- Closes the filling end of a belt-floored trough and leads poured parts down onto the belt. Smallest part: 4 mm; none may slip past or jam.
- Datum: inside face of the trough's end plate (x = 0, the trough at negative x), rim height (z = 0), centre line.
- The belt turns on a roller with its axis at x = -72. The belt's top is at z = -80.
- Side walls: inside faces at y = ±148 up to z = -36, then leaning out to about ±164 at the rim. Rim strips are folded in to y = ±146.
- Guide strips on the walls: inside faces at y = ±146 from z = -37 to about -49, then 45° inwards to about ±116 at z = -78. They run to x = -48.
- Trough and strips are stainless steel 304.
- Load: up to 25 kg of parts, tipped in.
- 80 a year.

Parts of 4 mm set the gaps, and tipping sets the slope. A single sheet, 2 mm thick, does the job with one bend. It is 304 like the trough, so it can be welded in and passivated with it.

A level ledge, 35 mm deep and 292 mm wide, joins the end plate and meets the rim strips edge to edge. From there the sheet drops at 63° to the horizontal, steep enough for parts to slide.

Its foot ends at x = -74, almost over the roller's axis, where the belt can't sag. About 1 mm is left above the belt.

The slope's outline follows its neighbours: ±161 mm near the rim, ±147 at the upright walls, ±145 between the guide strips, then 45° inwards to ±114. That leaves 1 to 1.5 mm at the sides, 2 mm under the rim strips and, just above each guide strip, a notch 3 mm wide and 2 mm high: all too small for a 4 mm part. Laser cutting makes this stepped outline at no extra cost.

CAD program (build123d, mm):

```python
"""Trough back."""

from build123d import *

SHEET = 2
LANE_WIDTH = 300
TROUGH_XS, TROUGH_Z, TROUGH_HEIGHT, FLARE = (805, 2024), 890, 150, (16, 36)
IDLER_X = 1952
ROLLER_Z = 928
ROLLER_D = 60
BELT_T = 2
SKIRT, BACK_LEDGE, BACK_GAP = (30, 42), 35, 1  # skirts (the guide strips): height of their 45° part and of the whole; depth of the ledge; gap from the slope to walls and skirts
SIDE_Y = LANE_WIDTH / 2
Y = Vector(0, 1, 0)
Z = Vector(0, 0, 1)
BELT_Z = ROLLER_Z + ROLLER_D / 2
SKIRT_Z = BELT_Z + BELT_T + 1


def bent(path, t):
    """The section of a sheet t thick that lies left of path, with bends of inside radius t."""
    face = [Vector(*p) for p in path]
    ways = [(b - a).normalized() for a, b in zip(face, face[1:])]
    lefts = [Z.cross(w) for w in ways]
    back = [face[0] + lefts[0] * t, *(p + (m + n) * (t / (1 + m.dot(n))) for p, m, n in zip(face[1:], lefts, lefts[1:])), face[-1] + lefts[-1] * t]
    with BuildSketch() as section:
        with BuildLine():
            Polyline(*face, *back[::-1], close=True)
        make_face()
        for k in range(1, len(face) - 1):
            outer, inner = (face[k], back[k]) if ways[k - 1].cross(ways[k]).Z > 0 else (back[k], face[k])
            fillet(section.vertices().sort_by_distance(outer)[0], 2 * t)
            fillet(section.vertices().sort_by_distance(inner)[0], t)
    return section.sketch


def fold(path, t, plane, start, end):
    """Adds a folded sheet, from start to end along the plane's normal."""
    extrude(plane.offset(start) * bent(path, t), amount=end - start, dir=plane.z_dir)


def about(size):
    return (-size / 2, size / 2)


top, side = TROUGH_Z + TROUGH_HEIGHT, SIDE_Y - SHEET - BACK_GAP
knee, foot = Vector(-BACK_LEDGE, 0, 0), Vector(IDLER_X - TROUGH_XS[1] - 2, 0, SKIRT_Z + 1 - top)
down = (foot - knee).normalized()
flare, skirt = FLARE[1] - 1, top - SKIRT_Z - SKIRT[0] - SHEET  # depths under the rim
wing = [(side + FLARE[0] * (flare - 4) / FLARE[1], 4), (side, flare), (side - SHEET, flare), (side - SHEET, skirt), (side - SHEET + skirt + foot.Z, -foot.Z)]
with BuildPart() as part:
    fold([(p.X, p.Z) for p in (Vector(), knee, knee + down * 10)], SHEET, Plane.XZ, *about(LANE_WIDTH - 8))
    with BuildSketch(Plane(knee, -Y, down.cross(Y))):  # the slope, out to both sides and down between the skirts
        edge = [(y, depth / -down.Z) for y, depth in wing]
        Polygon(*edge, *[(-y, v) for y, v in edge[::-1]], align=None)
    extrude(amount=SHEET)

result = part.part
```
